Every pivot of a window stay needs a plain bearing, eight per stay, so 1,600,000 a year. Take the face of the fixed arm as zero. The turning arm lies from 0.6 to 3.1 mm and has a 6.4 mm hole. Through it runs a steel rivet with a 5 mm shoulder. A thin washer and the rivet's head close the far side.

The bearing must also keep the two arms 0.6 mm apart. Total play across the pivot should be 0.05 to 0.2 mm. The worst pivot carries 300 N for as long as the window stands open, and some see 500 N for a moment. It has to last 25,000 openings in the damp, with grease from assembly only.

A flanged bush does both jobs: the flange spaces the arms and the sleeve carries the load. The flange is 0.6 mm thick and 10 mm wide. The sleeve ends at 3.0 mm, 0.1 mm short of the arm's far face, so the washer can't clamp it.

The bore is 5.12 mm and the outside 6.35 mm, which gives 0.12 + 0.05 = 0.17 mm of play. That leaves a wall of only 0.6 mm, so I mould it in unfilled PA6, which flows into thin sections more easily than a glass-filled grade.

Bearing pressure is 300 / (5 x 2.4) = 25 MPa. That is high for nylon under a lasting load, but the sleeve is enclosed by steel and has little room to creep. The samples must show how much it does.

CAD program (FreeCAD, mm):

```python
"""Pivot bush."""

import FreeCAD as App
import Part
from FreeCAD import Vector

ARM_T = 2.5
GAP = 0.6
SHOULDER_D = 5
PLAY = 0.1
PIVOT_PLAY = 0.12
BUSH_HOLE = 6.4
BUSH_FLANGE_D = 10
BUSH_D = BUSH_HOLE - PLAY / 2
SHOULDER_HOLE = SHOULDER_D + PIVOT_PLAY

# Flange on z = 0, between the arms; the greased sleeve is thin and shut in at both ends, so that it can't creep away
height = GAP + ARM_T - PLAY
flange = Part.makeCylinder(BUSH_FLANGE_D / 2, GAP)
sleeve = Part.makeCylinder(BUSH_D / 2, height)
hole = Part.makeCylinder(SHOULDER_HOLE / 2, height + 2, Vector(0, 0, -1))

result = flange.fuse(sleeve).cut(hole).removeSplitter()
Part.show(result)
```
